Beside the battery in the rear left of a warehouse vehicle, this piece carries the power switchgear, under 1 kg. From the vehicle's middle (x forward, y left), it stands on M5 posts at (−87, 270), (−226, 270) and (−371, 140), with frame ribs of the same height under y = 181 and x = −210. It holds a motor driver at (−150, 228), holes 92 x 60 mm; a contactor at (−266, 194) and a terminal block at (−250, 250), holes 50 and 44 mm apart in x; a precharge unit at (−225, 158), holes 36 mm apart in y; and a breaker at (−329, 191), holes 61 mm apart along the body's cut corner, which it faces. The battery and its straps lift out past y = 130. The lift motor stands at the height of the posts' tops, from x = −196 to −136, and reaches out to y = 175. The body's outline runs through (−392, 146), (−322, 270) and (−284, 288), and 6 mm inside it must stay free. Yearly number: 200.

All five units stand at one height on light duty, so a flat plate without bends will do. Laser-cut 1.9 mm galvanised sheet keeps bare edges acceptable indoors and saves a coating step.

The shape follows what surrounds it. Along the battery the edge lies at y = 133, 3 mm clear of the straps, so the pack comes out with the switchgear in place. Forward of x = −204 the edge steps out to y = 177, just past the rib that supports it and 2 mm clear of the lift motor. The outer corner runs nearly parallel to the body's cut corner, about 11 mm inside it, which brings the breaker close enough to be worked from outside.

Twelve holes of 5.4 mm take pressed-in M4 nuts: four for the driver and two for each other unit. The units are then screwed down from above, with no nut to hold below. Three 5.5 mm holes fit the posts, one near each end and one between.

CAD program (CadQuery, mm):

```python
"""Left tray."""

import math
import cadquery as cq

SIDES = (1, -1)  # left, right
CLEAR = {2.5: 2.9, 3: 3.4, 4: 4.5, 5: 5.5, 6: 6.6, 8: 9}  # clearance holes
CLINCH = {3: (4.2, 6.3, 1.5), 4: (5.4, 7.9, 2)}  # self-clinching nuts: hole, body, height
SHEET = 1.9
CORNERS = [(392, 146), (322, 270), (284, 288)]
DRIVER_AT = (150, 228)
DRIVER_PITCH = (92, 60)
REAR_POSTS = [(-87, 270), (-226, 270), (-371, 140)]
REAR_TRAY = [(-78, 177), (-78, 278), (-280, 278), (-314, 261), (-379, 146), (-379, 133), (-204, 133), (-204, 177)]
BREAKER = (38, 51, 20)
BREAKER_AT = (-329, 191)
BREAKER_TURN = math.degrees(math.atan2(CORNERS[0][0] - CORNERS[1][0], CORNERS[0][1] - CORNERS[1][1]))
CONTACTOR, CONTACTOR_AT = (40, 34, 30), (-266, 194)
PRECHARGE, PRECHARGE_AT = (20, 26, 14), (-225, 158)
BLOCK, BLOCK_AT = (34, 24, 24), (-250, 250)
EAR = 10


def polar(r, count, turn=0, at=(0, 0)):
    return [(at[0] + r * math.cos(a), at[1] + r * math.sin(a)) for a in (math.radians(turn + 360 * k / count) for k in range(count))]


def rectangle(dx, dy, at=(0, 0)):
    return [(at[0] + i * dx / 2, at[1] + j * dy / 2) for i, j in ((-1, -1), (1, -1), (1, 1), (-1, 1))]


def ears(size, at=(0, 0), along="y"):
    """The two screw holes of a bought box."""
    return [(at[0], at[1] + side * (size[1] + EAR) / 2) if along == "y" else (at[0] + side * (size[0] + EAR) / 2, at[1]) for side in SIDES]


DRIVER_SCREWS = rectangle(*DRIVER_PITCH, (-DRIVER_AT[0], DRIVER_AT[1]))
LEFT_SCREWS = polar((BREAKER[1] + EAR) / 2, 2, BREAKER_TURN + 90, BREAKER_AT) + ears(CONTACTOR, CONTACTOR_AT, "x") + ears(PRECHARGE, PRECHARGE_AT) + ears(BLOCK, BLOCK_AT, "x")
TRAY_NUTS = DRIVER_SCREWS + LEFT_SCREWS

result = (
    cq.Workplane("XY")
    .polyline(REAR_TRAY)
    .close()
    .extrude(SHEET)
    .edges("|Z")
    .fillet(4)
    .faces(">Z")
    .workplane(origin=(0, 0, SHEET))
    .pushPoints(REAR_POSTS)
    .hole(CLEAR[5])
    .faces(">Z")
    .workplane(origin=(0, 0, SHEET))
    .pushPoints(TRAY_NUTS)
    .hole(CLINCH[4][0])
)
```
